Design the member that carries the steering servo of a small racing robot out in front of its deck. Datum is the servo's shaft, x rearward, in mm. The servo hangs shaft down: its case is 40.4 × 20 with the shaft 10.1 from the front end, and its ears have four holes, 49.5 × 10 apart, centred at x 10.1. The member rests on an 18 mm square spacer at x 66, which has M3 holes at ±5 each way and slip holes for 2.5 dowels at x 60 and 72. The front axle swings ±40° around the shaft, and parts on it come within 29 of the shaft, measured along the axle. A knock lifts the shaft with 24 N, and the servo can twist with 1 N m. Yearly need: one.

This is a cantilever with a large hole where the servo passes through. A flat strip, 25 × 2 mm, would keep only 2.2 mm on each side of the window, and 24 N would stress it to about 250 MPa. Stock channel, 25 × 15 × 2 mm in 6063-T6, puts the metal into two upright walls instead. Its worst place is the first pair of spacer bolts: 24 × 61 N mm gives about 7 MPa.

I saw 100 mm of channel, from x −24 to 76, and mill the back. The window is 41.6 × 20.6 mm, an easy fit for the case, so the ears rest on the back between the walls. At full lock the front corner stays about 4 mm from the parts on the axle.

Screw holes are 3.4 mm. The two dowel holes are 2.48 mm for a press fit, and they set the channel on the car's centre line.

The model, in CadQuery:

```python
"""Spine."""

import cadquery as cq

SIDES = (-1, 1)  # left, right
M3_CLEAR = 3.4
DOWEL_D = 2.5
DOWEL_TIGHT = 0.02
SERVO_L = 40.4
SERVO_W = 20
SERVO_HOLES_X = 49.5
SERVO_HOLES_Y = 10
SERVO_AXIS = 10.1
SERVO_MID = SERVO_L / 2 - SERVO_AXIS
SERVO_SCREWS = [(SERVO_MID + a * SERVO_HOLES_X / 2, b * SERVO_HOLES_Y / 2) for a in SIDES for b in SIDES]
SPINE_W, SPINE_H, SPINE_T, SPINE_FRONT, SPINE_REAR = 25, 15, 2, -24, 76
RISER_X = 66
RISER_HOLES = [(a * 5, b * 5) for a in SIDES for b in SIDES]
RISER_DOWEL_HOLES = [(a * 6, 0) for a in SIDES]
WINDOW_L, WINDOW_W, WINDOW_R = SERVO_L + 1.2, SERVO_W + 0.6, 1.5
RISER_BOLTS = [(RISER_X + x, y) for x, y in RISER_HOLES]
SPINE_DOWELS = [(RISER_X + x, y) for x, y in RISER_DOWEL_HOLES]

SPINE_L = SPINE_REAR - SPINE_FRONT

channel = cq.Workplane("XY").box(SPINE_L, SPINE_W, SPINE_H, centered=(False, True, False)).translate((SPINE_FRONT, 0, 0))
inside = (
    cq.Workplane("XY")
    .box(SPINE_L, SPINE_W - 2 * SPINE_T, SPINE_H, centered=(False, True, False))
    .translate((SPINE_FRONT, 0, SPINE_T))
)
# takes a standard servo's case
window = (
    cq.Workplane("XY")
    .center(SERVO_MID, 0)
    .rect(WINDOW_L, WINDOW_W)
    .extrude(SPINE_T)
    .edges("|Z")
    .fillet(WINDOW_R)
)

spine = (
    channel.cut(inside)
    .cut(window)
    .pushPoints(SERVO_SCREWS + RISER_BOLTS)
    .circle(M3_CLEAR / 2)
    .cutBlind(SPINE_T)
    .pushPoints(SPINE_DOWELS)
    .circle((DOWEL_D - DOWEL_TIGHT) / 2)
    .cutBlind(SPINE_T)
)

result = spine
```
